A sliding carriage holds the roller of a hand tube bender and passes its thrust to a screw. Datum: roller axis x = 0, with x pointing away from the die; tube axis z = 0.

- Roller: 46 mm across, 31.6 mm high, centred on z = 0 and open toward the die.
- Its bolt comes from above: a 15.9 mm shank down to a shoulder at z = −16, then 10.95 mm for 6 mm, then M10 from z = −25 for a nut.
- The lever's slide is at z = 32. The bolt's head rests on the lever, and its shank runs in a 16.1 mm slot there, which guides the carriage and takes the side push.
- Below z = −18 a fixed block comes within 16 mm of the roller axis on the die side.
- Adjusting screw: M18, its shoulder at x = 47, with an 11.95 mm spigot 19 mm long. An M6 set screw from below locks it at x = 42.
- Thrust toward the screw 16 kN, side push 3 kN.
- 3,000 a year, in dusty workshops.

The roller has to be held on both sides yet reach the tube, which makes this a fork. It is cast in ductile iron and milled, and both cheeks are bored in line in one set-up.

The gap is 32 mm, 0.4 mm more than the roller. The throat lies 27 mm back, which clears the roller by 4 mm. The upper cheek ends 16 mm ahead of the roller's axis and the lower one 13 mm, so the lower passes the fixed block. Both narrow toward the die.

The upper cheek is bored 16 mm for the bolt's shank, and the lower one 11 mm. Nut and shoulder therefore clamp only the lower cheek, and the carriage still slides. Its top stays 0.4 mm below the lever.

The 28 mm neck behind the throat nearly spans the gap, so the thrust of both cheeks reaches the screw with little bending. Its 12 mm bore takes the spigot.

CAD program (CadQuery, mm):

```python
"""Carriage."""

from math import radians, tan
import cadquery as cq

DRAFT = 1.5  # sand castings: draft
BLEND_R, EDGE_R = 2, 1.5  # corners of the castings
SLIDE_Z = 32
SET_D = 6
AXLE_BORE = 16
FORK_W, FORK_GAP, FORK_LOW, FORK_TOP = 43, 32, -25.5, SLIDE_Z - 0.4
FORK_NOSE, NOSE_W, CHEEK_FROM, THROAT_X, THROAT_R, FORK_BACK = 16, 18, -4, 27, 2, 36
LOW_NOSE = 13  # the lower cheek is shorter, to pass the stop block
NECK_D, NECK_X, NECK_SET_X = 28, 47, 42  # set screw
STEP_BORE = 11
SPIGOT_BORE = 12
SLOPE = tan(radians(DRAFT))


def carriage_casting():
    half = FORK_W / 2
    # both ends are drafted, and the cheeks narrow toward the die
    body = (
        cq.Workplane("XY", origin=(0, 0, FORK_LOW))
        .polyline([
            (-FORK_NOSE, 0),
            (NOSE_W / 2 * SLOPE - FORK_NOSE, NOSE_W / 2),
            (CHEEK_FROM, half),
            (FORK_BACK - half * SLOPE, half),
            (FORK_BACK, 0),
        ])
        .mirrorX()
        .extrude(FORK_TOP - FORK_LOW)
        .edges("|Z")
        .filter(lambda e: abs(e.Center().y) > 1)
        .fillet(EDGE_R)
    )
    low_end = (
        cq.Workplane("XY", origin=(0, 0, FORK_LOW))
        .polyline([
            (-NECK_X, -half),
            (half * SLOPE - LOW_NOSE, -half),
            (-LOW_NOSE, 0),
            (half * SLOPE - LOW_NOSE, half),
            (-NECK_X, half),
        ])
        .close()
        .extrude(-FORK_LOW)
    )
    neck = (
        cq.Workplane("YZ", origin=(THROAT_X, 0, 0))
        .circle(NECK_D / 2)
        .extrude(NECK_X - THROAT_X)
    )
    # blend the neck into the back of the fork
    reach = NECK_D / 2 + 1
    return (
        body.cut(low_end)
        .union(neck)
        .edges(cq.selectors.BoxSelector(
            (FORK_BACK - 1, -reach, -reach), (FORK_BACK + 1, reach, reach), boundingbox=True
        ))
        .fillet(BLEND_R)
    )


gap = (
    cq.Workplane("XZ")
    .rect(2 * THROAT_X, FORK_GAP)
    .extrude(FORK_W, both=True)
    .edges("|Y")
    .fillet(THROAT_R)
)
axle_bore = cq.Workplane("XY").circle(AXLE_BORE / 2).extrude(FORK_TOP)
step_bore = cq.Workplane("XY").circle(STEP_BORE / 2).extrude(FORK_W, both=True)
spigot_bore = (
    cq.Workplane("YZ", origin=(NECK_X, 0, 0))
    .circle(SPIGOT_BORE / 2)
    .extrude(THROAT_X - NECK_X)
)
set_hole = cq.Workplane("XY", origin=(NECK_SET_X, 0, 0)).circle(SET_D / 2).extrude(-NECK_D)

result = (
    carriage_casting()
    .cut(gap)
    .cut(axle_bore)
    .cut(step_bore)
    .cut(spigot_bore)
    .cut(set_hole)
)
```
